- Turns a position sensor's shaft from a servo's output gear. Any lost motion here becomes dead band.
- Datum: the gear's axis, and the floor of a pocket in the gear's underside.
- Pocket: 8.6 mm round, with two flats 5.02 mm apart that run along x.
- Sensor shaft: 3 mm, with two flats 2 mm apart that run along y. It reaches past the pocket's floor.
- The two axes may lie up to 0.2 mm apart in any direction, and the sensor mustn't be loaded sideways by that.
- A bearing below leaves 1.8 mm of height.
- Torque: the sensor's friction only. Greased; -20 to 60 °C; 90° each way.
- Pushed in by hand, either way up.
- 50,000 needed each year.

Two pairs of flats at right angles allow a sliding cross-coupling: the plate moves along x in the gear, and the shaft moves along y in the plate. Offset is then taken up by sliding, without bending the sensor's shaft.

Clearance on the flats would let it slide, but would also be lost motion. So the body is 0.12 mm free, and eight small ribs close the gap: four on the pocket's flats and four on the shaft's, with 0.09 mm of interference over each pair. They bed in at assembly. Acetal suits this, as it slides well in grease and takes small deformation.

The plate is 1.4 mm thick. Its slot is 3.4 mm long for the 3 mm shaft, which gives 0.2 mm each way. It is moulded, parted in its middle plane, so both faces are alike and it fits either way up. The ends are cut to 7.2 mm, so the gate's scar stands free of the pocket.

The model, in CadQuery:

```python
"""Drive plate. Crush ribs bed in on the pocket's and the shaft's flats, so the potentiometer follows without lost motion; it fits either way up.
The origin lies on the gear's axis, in the face toward the bearing; the pocket's floor is at z = 1.4."""

import cadquery as cq

LEAD_IN = 0.3
CRUSH_R = 0.3
PLATE_D = 8.2
PLATE_FLATS = 4.9
PLATE_THICK = 1.4
PLATE_FLOAT, PLATE_PLAY, PLATE_LENGTH = 0.2, 0.12, 7.2  # the play lies between the ribs; its ends are flatted, so that the gate's scar stands free
PLATE_CRUSH, PLATE_RIB_LENGTH, POCKET_RIB_SPAN, SHAFT_RIB_SPAN = 0.09, 1.1, 5.6, 1.6  # interference over each pair of ribs
POT_SHAFT_D = 3
POT_FLATS = 2

rib = cq.Workplane("XY").cylinder(PLATE_RIB_LENGTH, CRUSH_R).edges("%CIRCLE").chamfer(0.2)

plate = (
    cq.Workplane("XY")
    .circle(PLATE_D / 2)
    .extrude(PLATE_THICK)
    .intersect(cq.Workplane("XY").rect(PLATE_LENGTH, PLATE_FLATS).extrude(PLATE_THICK))
    .faces("|Z")
    .edges()
    .chamfer(0.15)
    .cut(cq.Workplane("XY").rect(POT_FLATS + PLATE_PLAY, POT_SHAFT_D + 2 * PLATE_FLOAT).extrude(PLATE_THICK))
    .edges("|Y")
    .filter(lambda e: abs(e.Center().x) < POT_FLATS)
    .chamfer(LEAD_IN)
)

mid_plane = cq.Workplane("XY", origin=(0, 0, PLATE_THICK / 2))
pocket_ribs = mid_plane.rarray(
    POCKET_RIB_SPAN, PLATE_FLATS + PLATE_PLAY + PLATE_CRUSH - 2 * CRUSH_R, 2, 2
).eachpoint(lambda loc: rib.val().moved(loc))
shaft_ribs = mid_plane.rarray(
    POT_FLATS - PLATE_CRUSH + 2 * CRUSH_R, SHAFT_RIB_SPAN, 2, 2
).eachpoint(lambda loc: rib.val().moved(loc))

result = plate.union(pocket_ribs).union(shaft_ribs)
```
